In a humanoid's hip this part joins two drives whose axes cross at right angles. The datum is the point on the roll axis, which runs fore and aft, right above the pitch axis; the pitch axis runs across, 14 mm lower.

Behind, at y = 57, it bolts to the roll drive's output: 34 mm spigot 2 mm high, six M5 on a 50 mm circle, one 3 mm dowel. In front a 20 × 32 × 7 bearing carries it from 47.5 to 54.5 mm ahead. The pitch drive is pushed through it sideways: barrel 67 mm, an 85 mm shoulder that bears at x = 7 with a 90 mm housing beside it, six M4 on a 75 mm circle. In the right hip the same part takes the drive from the other side, and the shoulder bears at x = -7.

Two thin covers close round the drive, one from each side, at x = 7 and -7. Each needs an M3 thread 73 mm below the roll axis. Their rims reach 74 mm below the pitch axis and 47 mm fore and aft. A bracket passes 55 mm above the roll axis.

Each drive peaks at 157 N m, and both together put up to 1.9 kN on the front bearing. Two per robot, 200 a year.

Both axes must stay square under 157 N m, so I make ring, rear flange and front trunnion in one piece, milled from 7075 and anodised dark.

The ring is 14 mm wide, as the covers set it, and 90 mm outside like the drive's housing. Round the 67 mm bore that leaves a wall of 11.5 mm for the M4 screws. Broad webs run from it to a 61 mm flange behind and to the trunnion in front.

The trunnion is 20 mm across with a 14 mm bore. With 1.9 kN at the middle of the bearing, 3.5 mm out, it sees 6650 / 597 = 11 MPa. A 22 mm shoulder holds the bearing's inner ring off the webs.

Below the ring the plate runs on as a half-ellipse, 73 mm deep. It fills the gap between the covers and carries one through thread for the screws of both. Its top, 31 mm above the roll axis, stays clear of the bracket.

CAD program (FreeCAD, mm):

```python
"""Hip cross. The ring round the pitch module, with the roll module's flange behind and a trunnion in front. The chin below the ring carries the two covers, here called cowls."""

import math
import FreeCAD as App
import Part
from FreeCAD import Vector

CROSS_DROP = 14  # from a roll axis to its pitch axis, at hips and waist
SEAT = 0.005
LEAD = 0.3  # lead-in chamfer
CUTTER = 4.2  # inside corners of milled links
CLEARANCE = {2: 2.4, 2.5: 2.9, 3: 3.4, 4: 4.5, 5: 5.5, 6: 6.6, 8: 9}  # ISO 273
DOWEL_PLAY = 0.1  # of a module's dowels in a link, which its pilot centres
SPIGOT = 2


class E:
    od = 90
    barrel = 67  # the motor housing, on which a link's ring sits
    flange = 60
    pilot = 34
    mount = (75, 4, 6)  # bolt circle, screw, count
    output = (50, 5, 6)
    dowel = 3


CROSS_RING, CROSS_FLANGE = 14, (50, 57)  # width; y from and to
CROSS_NOSE = -46
EYE_Y = -47.5
EYE_BEARING = (20, 32, 7)
HIP_CHIN = (44, 73)
COWL_SCREW = -59
X = Vector(1, 0, 0)
Y = Vector(0, 1, 0)
SIDE = -CROSS_RING / 2  # x where the ring begins


def flank(y, z):
    """A point of the ring's profile."""
    return Vector(SIDE, y, z)


def polar(d, angles):
    return [(d / 2 * math.cos(math.radians(a)), d / 2 * math.sin(math.radians(a))) for a in angles]


def bolt_circle(pattern, first):
    d, _, count = pattern
    return polar(d, [first + 360 * k / count for k in range(count)])


def bore(at, way, d, depth):
    """A seat with a lead-in at its mouth."""
    return [Part.makeCylinder(d / 2, depth, at, way), Part.makeCone(d / 2 + LEAD, d / 2, LEAD, at, way)]


# The round corner between the chin's ellipse and the slope under the flange
pitch = flank(0, -CROSS_DROP)
chin_y, chin_z = HIP_CHIN
slope_from, slope_to = flank(28, -48), flank(CROSS_FLANGE[0], -31)
slope = slope_to - slope_from
off_slope = Vector(0, slope.z, -slope.y).normalize()
low, high = 0, math.pi / 2  # angle on the ellipse, from its lowest point
for _ in range(50):
    angle = (low + high) / 2
    touch = pitch + Vector(0, chin_y * math.sin(angle), -chin_z * math.cos(angle))
    off_chin = Vector(0, math.sin(angle) / chin_y, -math.cos(angle) / chin_z).normalize()
    centre = touch + off_chin * CUTTER
    if (centre - slope_from).dot(off_slope) > CUTTER:
        low = angle
    else:
        high = angle
middle = centre - (off_chin + off_slope).normalize() * CUTTER
slope_touch = centre - off_slope * CUTTER

# Chin and back
ellipse = Part.Ellipse(pitch + Vector(0, 0, -chin_z), pitch + Vector(0, chin_y, 0), pitch)
edges = [Part.ArcOfEllipse(ellipse, -math.pi / 2, angle).toShape(), Part.Arc(touch, middle, slope_touch).toShape()]
edges += Part.makePolygon([slope_touch, slope_to, flank(CROSS_FLANGE[0], 31), flank(0, 30), pitch + Vector(0, -chin_y, 0)]).Edges
back = Part.Face(Part.Wire(edges)).extrude(X * CROSS_RING)

# Ring and nose
ring = Part.makeCylinder(E.od / 2, CROSS_RING, pitch, X)
nose_points = [flank(CROSS_NOSE, 11.5), flank(CROSS_NOSE, -20), flank(-40, -33), flank(0, 11.5)]
nose = Part.Face(Part.makePolygon(nose_points + nose_points[:1])).extrude(X * CROSS_RING)
cross = back.multiFuse([ring, nose]).removeSplitter()
corner = [e for e in cross.Edges
          if abs(e.CenterOfMass.x) < 0.01 and abs(e.CenterOfMass.z - 11.5) < 0.01 and e.CenterOfMass.y > CROSS_NOSE + 1]
cross = cross.makeFillet(CUTTER, corner)

# Flange and trunnion
journal, _, width = EYE_BEARING
eye = Vector(0, EYE_Y, 0)
journal_r = (journal + SEAT) / 2
cross = cross.multiFuse([
    Part.makeCylinder((E.flange + 1) / 2, CROSS_FLANGE[1] - CROSS_FLANGE[0], Vector(0, CROSS_FLANGE[0], 0), Y),
    Part.makeCylinder(journal / 2 + 1, CROSS_NOSE - EYE_Y, eye, Y),
    Part.makeCylinder(journal_r, width - LEAD, eye, -Y),
    Part.makeCone(journal_r, journal_r - LEAD, LEAD, eye - Y * (width - LEAD), -Y),
]).removeSplitter()
cuts = [Part.makeCylinder(14 / 2, width, eye, -Y)]

# Bore and screw holes of the ring that carries the pitch module
cuts += bore(pitch, X, E.barrel, CROSS_RING)
cuts.append(Part.makeCone(E.barrel / 2 + LEAD, E.barrel / 2, LEAD, pitch + X * CROSS_RING, -X))
for y, z in bolt_circle(E.mount, 30):
    cuts.append(Part.makeCylinder(CLEARANCE[E.mount[1]] / 2, CROSS_RING, pitch + Vector(0, y, z), X))

# Pilot bore, dowel hole and screw holes of the face that the roll module's output drives
recess = SPIGOT + 0.5
cuts += bore(Vector(0, CROSS_FLANGE[1], 0), -Y, E.pilot, recess)
cuts.append(Part.makeCylinder((E.dowel + DOWEL_PLAY) / 2, recess, Vector(0, CROSS_FLANGE[1], -E.output[0] / 2), -Y))
for x, z in bolt_circle(E.output, 0):
    cuts.append(Part.makeCylinder(CLEARANCE[E.output[1]] / 2, CROSS_FLANGE[1] - CROSS_FLANGE[0], Vector(x, CROSS_FLANGE[1], z), -Y))

# Cowl screw
cuts.append(Part.makeCylinder(3 / 2, CROSS_RING, flank(0, COWL_SCREW - CROSS_DROP), X))

result = cross.cut(cuts).removeSplitter()
Part.show(result)
```
